This central shell of a slim hobby servo carries motor, sensor and gear axes, and mounts the servo. Datum: centre of the servo's underside, x toward the motor, z up, in mm.
- Panel: opening 36.7 x 15.5; grommets for 4.4 holes at 43 x 7.6 bear from below at z 20.9.
- Covers: seams at z 3.4 and 23.1; four 1.6 screws at 32 x 10.6.
- x −8.4: bearing 9 x 2.5, top z 19.4, 162 N; sensor face z 16, pilot 5.8, screws 6.1 out at 35° and 180°.
- x 0: bush 3 x 1.6, top z 19.5; 11.84 wheel above z 19.65.
- x 6.8: motor 12 x 15, face z 17.5, nose 4 x 1, two M1.6 screws 9 apart; pinion 2.52 to z 21.3.
- x 7.5: 1 mm pin from z 22.3, inside the turning 6.4 bore of a gear whose thrust face is at z 23.9.
- Stop the output's finger (2.2 wide, radius 6.1, z 19.7 to 22.5) at ±95° from −x, 163 N.
- Board top z 9.6; lead neck 4.8 wide, z 3.4 to 6.
- 100,000 a year.

One moulding holds the bearing, bush, pin and motor seats, so the tool fixes the gear centres and nothing is set by hand. PA6-GF30 is stiff enough for this at about 1 mm of wall. The shell is cored from both ends and parted at the top of the ears.

A 1.1 mm deck divides gears from motor, with raised pads where the seats need depth. Eight crush ribs centre the bearing, and eight more the motor's nose. Pin and motor axes are only 0.7 mm apart, so a 5.6 mm hood spans the pinion and holds the pin above it; it is cut open toward the wheel.

The two stop lugs run out to the side walls, which back them up. The finger bears on about 3.5 mm²: 163 ÷ 3.5 = 47 MPa. A core in each lug keeps the side wall from sinking.

The screw holes are 19.7 mm long, so two drafted core pins meet in each. The mounting holes open outward through 2.2 mm slots, so grommets slide in.

The model, in CadQuery:

```python
"""Middle case."""

import math
import cadquery as cq

LENGTH, WIDTH, CORNER_R = 36.2, 15, 0.7  # at the upper seam, where the case is widest
WALL, DRAFT, EDGE_R = 1, 0.5, 0.3
LEAD_IN, BREAK = 0.3, 0.1  # the chamfer that guides a piece in, and a broken edge, as at both seams
LOW_SEAM = 3.4
HIGH_SEAM = 23.1
EAR_SPAN, EAR_T, EAR_R = 49.6, 2.2, 1.5
MOUNT_PITCH, MOUNT_HOLE, MOUNT_SLOT = (43, 7.6), 4.4, 2.2  # open holes for rubber grommets
LIP_H, LIP_SET, LIP_PLAY, LIP_RAMP = 0.6, 0.55, 0.05, 35  # stepped lip at both seams, and the angle of its lead-in
SCREW_PITCH, SCREW_BOSS = (32, 10.6), 3.6
RIB = 0.9
DECK_LOW, DECK_TOP, PAD_LOW, PAD_TOP = 17.5, 18.6, 16, 19.4  # gear deck and its raised seats
SCREW_PINS_MEET = 14  # two core pins form each long screw hole
TAPER = math.tan(math.radians(DRAFT))
LOW_LENGTH, LOW_WIDTH = (size - 2 * TAPER * (HIGH_SEAM - LOW_SEAM) for size in (LENGTH, WIDTH))
END_WALL_X = -LOW_LENGTH / 2
# Teeth: module, count, shift, topping, thinning. Topping, in modules, blunts the tips; thinning, in mm, gives the backlash
MOTOR_PINION, FIRST_WHEEL = (0.2, 10, 0.4, 0.1, 0.02), (0.2, 58, -0.4, 0, 0.02)
FIRST_PINION, SECOND_WHEEL = (0.25, 11, 0.4, 0.1, 0.015), (0.25, 49, -0.4, 0, 0.015)
SECOND_PINION, THIRD_WHEEL = (0.3, 10, 0.4, 0.1, 0.015), (0.3, 40, -0.4, 0, 0.015)
THIRD_PINION, OUTPUT_WHEEL = (0.35, 13, 0.4, 0.1, 0.03), (0.35, 35, -0.4, 0, 0.01)
STAGES = [(MOTOR_PINION, FIRST_WHEEL), (FIRST_PINION, SECOND_WHEEL), (SECOND_PINION, THIRD_WHEEL), (THIRD_PINION, OUTPUT_WHEEL)]
CENTRES = [pinion[0] * (pinion[1] + wheel[1]) / 2 for pinion, wheel in STAGES]
OUTPUT_X = -8.4
CENTRE_X = OUTPUT_X + CENTRES[3]
END_X = CENTRE_X + CENTRES[2]
MOTOR_X = CENTRE_X + CENTRES[0]
FIRST_Z = 19.55
SECOND_Z = 21.3
HAT_H = 4.2
HAT_T = 1.5
GEARS_TOP = 27.45
END_PLAY, TOP_PLAY = 0.05, 0.15  # under each gear, and under the top cover, where it takes up the scatter of two mouldings
HUB_PROUD = 0.1
END_PIN_D = 1
END_PIN_L = 6.8
PIN_END_PLAY = 0.1
PIN_PLAY = 0.01
BUSH_D = 3
BUSH_H = 1.6
BUSH_BOSS = 4.8
BUSH_GRIP = 0.03
LOW_BUSH_Z, HIGH_BUSH_Z = FIRST_Z - END_PLAY - BUSH_H, GEARS_TOP + TOP_PLAY
END_PIN_Z = HIGH_BUSH_Z + BUSH_H - PIN_END_PLAY - END_PIN_L
HOOD_D, HOOD_BORE, HOOD_CEILING = 5.6, 3, 21.55  # bridges the motor pinion
HOOD_TOP = SECOND_Z + HAT_H - HAT_T - HUB_PROUD - END_PLAY
WHEEL_ROOM = 0.2
LOW_BEARING_D, LOW_BEARING_W = 9, 2.5
LOW_BEARING_Z = PAD_TOP - LOW_BEARING_W
SEAT_RIBS, SEAT_RIB_W, SEAT_GRIP, SEAT_PLAY = 8, 0.5, 0.09, 0.08  # crush ribs centre and grip the outer rings and the motor's nose
WHEEL_Z = 22.5
TRAVEL, OVERTRAVEL = 90, 5  # the controller's range to each side, and how far beyond it the stops stand
STOP_ANGLE = TRAVEL + OVERTRAVEL
FINGER_W = 2.2
LUG_X, LUG_CORE, LUG_CORE_AT = (1, 5), (1.6, 1), (3.7, 5.9)  # from the output's axis; the core keeps the side wall from sinking
MOTOR_D = 12
MOTOR_NOSE_D = 4
MOTOR_SCREW_PITCH = 9
CRADLE_PLAY = 0.1
NOSE_GRIP = 0.05
POT_PILOT = 5.8
POT_PLAY = 0.1
POT_EAR_RADIUS = 6.1
POT_EAR_ANGLES = (35, 180)
POT_BOSS = 3.2
BOARD_Z = 8.8
BOARD_T = 0.8
LEDGE_X = (-12, -1.6)
LEDGE_REACH = 5.4
CASE_SCREW_CLEARANCE = 1.8
MOTOR_SCREW_CLEARANCE = 1.8
POT_SCREW_PILOT = 1.2
NOTCH_W = 4.8
NOTCH_TOP = 6


def tip_r(gear):
    module, count, shift, topping, _ = gear
    return module * (count / 2 + 1 + shift - topping)


def polar(radius, degrees):
    return radius * math.cos(math.radians(degrees)), radius * math.sin(math.radians(degrees))


def case_outline(inset=0, low=False):
    """The case in plan at the upper seam, or at the lower one, set in by inset."""
    length, width = (LOW_LENGTH, LOW_WIDTH) if low else (LENGTH, WIDTH)
    return (
        cq.Sketch()
        .rect(length - 2 * inset, width - 2 * inset)
        .vertices()
        .fillet(max(CORNER_R - inset, 0.4))
        .reset()
    )


def level(z):
    return cq.Workplane("XY", origin=(0, 0, z))


def drafted(outline, z, z_end, draft=DRAFT):
    """An outline drawn out from z to z_end, its walls leaning in by the draft."""
    lean = abs(z_end - z) * math.tan(math.radians(draft))

    def loft(wire, offset):
        end = wire.offset2D(offset, "intersection")[0].translate(cq.Vector(0, 0, z_end - z))
        return cq.Solid.makeLoft([wire, end])

    solids = []
    for face in outline:
        solid = loft(face.outerWire(), -lean)
        for hole in face.innerWires():
            solid = solid.cut(loft(hole, lean))
        solids.append(solid)
    return cq.Workplane("XY").newObject(solids).translate((0, 0, z))


def bore(d, z_mouth, z_end, lead_in=LEAD_IN, draft=0, flare=None):
    """The room of a round hole along Z, d across at its far end. Its mouth has a chamfer lead_in deep and as wide, or flare wide."""
    way, r_mouth = math.copysign(1, z_end - z_mouth), d / 2 + abs(z_end - z_mouth) * math.tan(math.radians(draft))
    return (
        cq.Workplane("XZ")
        .polyline([
            (0, z_mouth),
            (r_mouth + (flare or lead_in), z_mouth),
            (r_mouth, z_mouth + way * lead_in),
            (d / 2, z_end),
            (0, z_end),
        ])
        .close()
        .revolve(360, (0, 0, 0), (0, 1, 0))
    )


def ribbed_seat(d, z_mouth, z_end, grip=SEAT_GRIP):
    """The room of a bearing's outer ring or the motor's nose, d across: a free bore, and ramped ribs in it that are crushed."""
    ribs = (
        level(z_mouth)
        .polarArray(d / 2, 180 / SEAT_RIBS, 360, SEAT_RIBS)
        .rect(WALL, SEAT_RIB_W)
        .extrude(z_end - z_mouth)
    )
    return (
        bore(d + SEAT_PLAY, z_mouth, z_end, lead_in=LEAD_IN - BREAK)
        .cut(ribs)
        .union(bore(d - grip, z_mouth, z_end))
    )


def lip(z_seam, low=False):
    """The lip that stands on a seam, still solid, with a ramp round its top."""
    outline = case_outline(LIP_SET, low)
    z_ramp = z_seam + LIP_H - LEAD_IN
    ramp = level(z_ramp).placeSketch(outline).extrude(LEAD_IN, taper=LIP_RAMP)
    return level(z_seam).placeSketch(outline).extrude(z_ramp - z_seam).union(ramp)


def rebate(z_seam, low=False):
    """The room of that lip in the shell above, with a chamfer at its mouth."""
    outline = case_outline(LIP_SET - LIP_PLAY, low)
    mouth = drafted(outline, z_seam + BREAK, z_seam, -LIP_RAMP)
    return level(z_seam).placeSketch(outline).extrude(LIP_H).union(mouth)


def hollow(outline, z_mouth, z_floor):
    """The room inside a shell, its floor blended into its walls."""
    room = (
        cq.Workplane("XY")
        .placeSketch(outline)
        .extrude(abs(z_floor - z_mouth), taper=DRAFT)
        .faces(">Z")
        .edges()
        .fillet(EDGE_R - 0.05)
    )
    if z_floor < z_mouth:
        room = room.rotate((0, 0, 0), (1, 0, 0), 180)
    return room.translate((0, 0, z_mouth))


SCREW_PLACES = [(x * SCREW_PITCH[0] / 2, y * SCREW_PITCH[1] / 2) for x in (-1, 1) for y in (-1, 1)]
MOTOR_SCREW_PLACES = [(MOTOR_X, side * MOTOR_SCREW_PITCH / 2) for side in (-1, 1)]
POT_EARS = [polar(POT_EAR_RADIUS, angle) for angle in POT_EAR_ANGLES]
POT_SCREW_PLACES = [(OUTPUT_X + x, y) for x, y in POT_EARS]


def corner_bosses(low=False):
    """The four screw bosses in plan, each filled out into its corner of the wall."""
    length, width = (LOW_LENGTH, LOW_WIDTH) if low else (LENGTH, WIDTH)
    return (
        cq.Sketch()
        .rarray(SCREW_PITCH[0] + SCREW_BOSS, SCREW_PITCH[1] + SCREW_BOSS, 2, 2)
        .rect(2 * SCREW_BOSS, 2 * SCREW_BOSS)
        .reset()
        .vertices()
        .fillet(SCREW_BOSS / 2)
        .reset()
        .rect(length - 1.5 * WALL, width - 1.5 * WALL, mode="i")
        .clean()
    )


def on_slot(v):
    return abs(abs(abs(v.Center().y) - MOUNT_PITCH[1] / 2) - MOUNT_SLOT / 2) < 0.01


lip_top, rebate_top = HIGH_SEAM + LIP_H, LOW_SEAM + LIP_H
ears = (
    cq.Sketch()
    .rect(EAR_SPAN, WIDTH)
    .vertices()
    .fillet(EAR_R)
    .reset()
    .rarray(*MOUNT_PITCH, 2, 2)
    .circle(MOUNT_HOLE / 2, mode="s")
    .reset()
    .rarray(EAR_SPAN, MOUNT_PITCH[1], 2, 2)
    .rect(EAR_SPAN - MOUNT_PITCH[0], MOUNT_SLOT, mode="s")
    .reset()
    .clean()
    .vertices()
    .filter(on_slot)
    .fillet(EDGE_R)
    .reset()
)
case = drafted(ears, HIGH_SEAM, HIGH_SEAM - EAR_T)
case = case.union(drafted(case_outline(), HIGH_SEAM, LOW_SEAM))

# Lip, and the gear chamber down to the deck
case = case.union(lip(HIGH_SEAM))
case = case.cut(hollow(case_outline(WALL), lip_top, DECK_TOP))
case = case.union(drafted(corner_bosses(), DECK_TOP, lip_top))

# Rebate for the bottom cover, and the room for motor and board
case = case.cut(rebate(LOW_SEAM, low=True))
case = case.cut(hollow(case_outline(WALL, low=True), rebate_top, DECK_LOW))
case = case.union(drafted(corner_bosses(low=True), DECK_LOW, rebate_top))
case = case.cut(level(LOW_SEAM).center(END_WALL_X, 0).rect(4 * WALL, NOTCH_W).extrude(NOTCH_TOP - LOW_SEAM))

# Motor cradle and board ledges
cradle_r, leg_x = MOTOR_D / 2 + CRADLE_PLAY, MOTOR_D / 3
cradle = (
    cq.Sketch()
    .circle(cradle_r + RIB)
    .rect(2 * (leg_x + RIB), 2 * WIDTH)
    .circle(cradle_r, mode="s")
    .rect(2 * leg_x, 2 * WIDTH, mode="s")
    .rect(2 * WIDTH, WIDTH - WALL, mode="i")
    .clean()
)
case = case.union(drafted(cradle, DECK_LOW, BOARD_Z).translate((MOTOR_X, 0, 0)))
ledges = (
    cq.Sketch()
    .push([(x, side * (LEDGE_REACH + 0.75)) for x in LEDGE_X for side in (-1, 1)])
    .rect(RIB, 1.5)
    .reset()
)
case = case.union(drafted(ledges, DECK_LOW, BOARD_Z + BOARD_T))

# Seat of the lower bearing with the potentiometer's bosses, and the centre pin's boss
case = case.union(level(PAD_LOW).center(OUTPUT_X, 0).circle(LOW_BEARING_D / 2 + WALL).extrude(PAD_TOP - PAD_LOW))
for (x, y), angle in zip(POT_EARS, POT_EAR_ANGLES):
    case = case.union(
        level(PAD_LOW)
        .center(OUTPUT_X + x / 2, y / 2)
        .slot2D(POT_EAR_RADIUS + POT_BOSS, POT_BOSS, angle)
        .extrude(PAD_TOP - PAD_LOW)
    )
case = case.union(level(DECK_TOP).center(CENTRE_X, 0).circle(BUSH_BOSS / 2).extrude(PAD_TOP - DECK_TOP))
case = case.union(
    level(DECK_TOP)
    .center((OUTPUT_X + CENTRE_X) / 2, 0)
    .rect(CENTRE_X - OUTPUT_X, BUSH_BOSS * 0.9)
    .extrude(PAD_TOP - DECK_TOP)
)

# Stop lugs: each has a face for the outer part of the finger's side, and is buttressed along the side wall
lugs = (
    cq.Sketch()
    .push([(OUTPUT_X + sum(LUG_X) / 2, 0)])
    .rect(LUG_X[1] - LUG_X[0], WIDTH - WALL)
    .reset()
    .push([(CENTRE_X, 0)])
    .circle(tip_r(FIRST_WHEEL) + WHEEL_ROOM, mode="s")
    .reset()
    .push([(OUTPUT_X, 0)])
    .circle(LOW_BEARING_D / 2 + LEAD_IN, mode="s")
    .reset()
)
for side in (-1, 1):
    x, y = polar(-WIDTH / 2, side * STOP_ANGLE)
    lugs = lugs.push([(OUTPUT_X + x, y)]).rect(WIDTH, FINGER_W, side * STOP_ANGLE, mode="s").reset()
lugs = (
    lugs.push([(OUTPUT_X + LUG_CORE_AT[0], side * LUG_CORE_AT[1]) for side in (-1, 1)])
    .slot(LUG_CORE[0] - LUG_CORE[1], LUG_CORE[1], mode="s")
    .reset()
    .clean()
)
case = case.union(drafted(lugs, DECK_TOP, WHEEL_Z - WHEEL_ROOM))

# Hood over the motor pinion, open toward the first wheel
hood = (
    cq.Sketch()
    .push([(END_X, 0)])
    .circle(HOOD_D / 2)
    .reset()
    .push([(CENTRE_X, 0)])
    .circle(tip_r(FIRST_WHEEL) + WHEEL_ROOM, mode="s")
    .reset()
    .clean()
)
case = case.union(level(DECK_TOP).placeSketch(hood).extrude(HOOD_TOP - DECK_TOP, taper=DRAFT))
# the nose is the motor's pilot: its seat fixes the first mesh without play
case = case.cut(ribbed_seat(MOTOR_NOSE_D, DECK_LOW, DECK_TOP, NOSE_GRIP).translate((MOTOR_X, 0, 0)))
case = case.cut(bore(HOOD_BORE, DECK_LOW, HOOD_CEILING, draft=DRAFT).translate((MOTOR_X, 0, 0)))
case = case.cut(bore(END_PIN_D + PIN_PLAY, HOOD_TOP, END_PIN_Z).translate((END_X, 0, 0)))

# Seats and screw holes
case = case.cut(ribbed_seat(LOW_BEARING_D, PAD_TOP, LOW_BEARING_Z).translate((OUTPUT_X, 0, 0)))
case = case.cut(bore(POT_PILOT + POT_PLAY, PAD_LOW, LOW_BEARING_Z).translate((OUTPUT_X, 0, 0)))
case = case.cut(bore(BUSH_D - BUSH_GRIP, PAD_TOP, LOW_BUSH_Z).translate((CENTRE_X, 0, 0)))
for x, y in MOTOR_SCREW_PLACES:
    case = case.cut(bore(MOTOR_SCREW_CLEARANCE, DECK_TOP, DECK_LOW, flare=BREAK).translate((x, y, 0)))
for x, y in POT_SCREW_PLACES:
    case = case.cut(bore(POT_SCREW_PILOT, PAD_LOW, PAD_TOP).translate((x, y, 0)))
for x, y in SCREW_PLACES:  # two core pins meet in each hole
    for z_mouth in (rebate_top, lip_top):
        pin = bore(CASE_SCREW_CLEARANCE, z_mouth, SCREW_PINS_MEET, flare=BREAK, draft=DRAFT)
        case = case.cut(pin.translate((x, y, 0)))

result = case
```
